A moving table runs on two profile guide rails. This part holds one rail straight and at the right height above a base plate.

Datum: the middle of the rail's length, its centre line, and the plate's top.
- The guide rail is 23 mm wide and 500 mm long. Its underside lies at 84 mm, parallel to the plate within 0.03 mm. Its M6 screws sit at ±30, ±90, ±150 and ±210 mm.
- The plate has M8 threads at ±60 and ±180 mm, and 6.2 mm dowel holes at ±120 mm.
- At one of the two rails only, two limit switches stand on the side facing the other rail, centred at -181.5 and +161.5 mm and 79.5 mm high. Each has two M3 screws 11 mm apart along the rail.
- Load: two guide blocks, 135 mm apart, press on the rail with up to 5 kN, one up and one down, or with 9.5 kN to opposite sides, about 95 mm above the plate.
- The same part must serve left and right.
- 40 a year, used indoors.

The rail needs a true seat at 84 mm and a side to lie against. A bar of 6061-T6, milled from 50 x 90 flat stock, gives both. It is 482 mm long, 50 mm wide and 86 mm high. A groove 23.1 mm wide and 2 mm deep runs its full length, so the rail drops in against a shoulder. Between the two blocks, 9.5 kN at 95 mm twists the beam with 900 N m, which gives about 18 MPa of shear.

The M8 screws to the plate go down through the groove. Their positions fall midway between the rail's M6 threads, and their heads sink 17 mm below the top, so the rail covers them. An M8 x 80 then reaches 11 mm into the plate.

The 6 mm dowels are tight in the beam, in blind holes from below; the plate's larger holes give the play for setting one beam parallel to the other. Both beams get the switch threads, though only one uses them, so there is one part to make.

The part in FreeCAD (millimetres):

```python
"""Rail beam."""

import FreeCAD as App
import Part
from FreeCAD import Vector

TABLE_GUIDE_STEEL, TABLE_GUIDE_FLANGE = 58, 14  # HGW25C
RAIL_PITCH = 60
BLOCK_H = 36
GROOVE_W = 23.1
GROOVE_DEPTH = 2
LONG_RAIL_L, LONG_RAIL_SCREWS = 500, 8
BEAM_X = 10
BEAM_W = 50
BEAM_H = 86
BEAM_ENDS = (-232, LONG_RAIL_L / 2)  # from the middle of the rail
BLOCK_SPAN = 135
STROKE = 150
SENSOR_HOLES = 11
SENSOR_REACH = 25
SENSOR_GAP = 1.5
PITCH = {3: 0.5, 6: 1}
CLEAR = {8: 9}
COUNTERBORE = {8: 14}
DOWEL_D, DOWEL_DEPTH, DRILL_POINT = 6, 10, 0.3
WAYS = {"+Y": Vector(0, 1, 0), "+Z": Vector(0, 0, 1), "-Z": Vector(0, 0, -1)}


def row(count, pitch, x=0):
    return [(x + (k - (count - 1) / 2) * pitch, 0) for k in range(count)]


def level(spots, z, x=0, y=0):
    return [Vector(x + u, y + v, z) for u, v in spots]


BEAM_SCREWS, BEAM_DOWELS = row(4, 2 * RAIL_PITCH), row(2, 4 * RAIL_PITCH)
LONG_RAIL_HOLES = row(LONG_RAIL_SCREWS, RAIL_PITCH)
TABLE_SENSORS = row(2, STROKE + TABLE_GUIDE_STEEL + BLOCK_SPAN, -BEAM_X)
TABLE_SENSOR_Z = BEAM_H - GROOVE_DEPTH + BLOCK_H - TABLE_GUIDE_FLANGE - SENSOR_GAP - SENSOR_REACH
SINK_BEAM = 17


def sensor_screws(sensors):
    return [spot for x, _ in sensors for spot in row(2, SENSOR_HOLES, x)]


# kind, size, face, points, depth, sink
BEAM_HOLES = [
    ("tap", 6, "+Z", level(LONG_RAIL_HOLES, BEAM_H - GROOVE_DEPTH), 14, 0),
    ("clear", 8, "+Z", level(BEAM_SCREWS, BEAM_H - GROOVE_DEPTH), BEAM_H - GROOVE_DEPTH, SINK_BEAM - GROOVE_DEPTH),
    ("ream", DOWEL_D, "-Z", level(BEAM_DOWELS, 0), DOWEL_DEPTH + 1, 0),
    ("tap", 3, "+Y", level(sensor_screws(TABLE_SENSORS), TABLE_SENSOR_Z, y=BEAM_W / 2), 7, 0),
]


def drill(shape, patterns):
    tools = []
    for kind, size, face, points, depth, sink in patterns:
        inward = WAYS[face] * -1
        for point in points:
            if kind == "clear":
                tools.append(Part.makeCylinder(CLEAR[size] / 2, depth, point, inward))
                tools.append(Part.makeCylinder(COUNTERBORE[size] / 2, sink, point, inward))
            else:
                d, deep = pilot_hole(kind, size, depth)
                tools.append(Part.makeCylinder(size / 2, depth, point, inward))
                tools.append(Part.makeCylinder(d / 2, deep, point, inward))
                tools.append(Part.makeCone(d / 2, 0, DRILL_POINT * d, point + inward * deep, inward))
    return shape.cut(tools)


def pilot_hole(kind, size, depth):
    """Diameter and depth of the drilled hole under a blind thread or dowel seat."""
    return (round(size - PITCH[size] + 0.01, 1), depth + 3 * PITCH[size]) if kind == "tap" else (size - 0.2, depth + 2)


beam = Part.makeBox(BEAM_ENDS[1] - BEAM_ENDS[0], BEAM_W, BEAM_H, Vector(BEAM_ENDS[0], -BEAM_W / 2, 0))
groove = Part.makeBox(LONG_RAIL_L, GROOVE_W, GROOVE_DEPTH, Vector(-LONG_RAIL_L / 2, -GROOVE_W / 2, BEAM_H - GROOVE_DEPTH))
beam = drill(beam.cut(groove), BEAM_HOLES)

result = beam.removeSplitter()
Part.show(result)
```
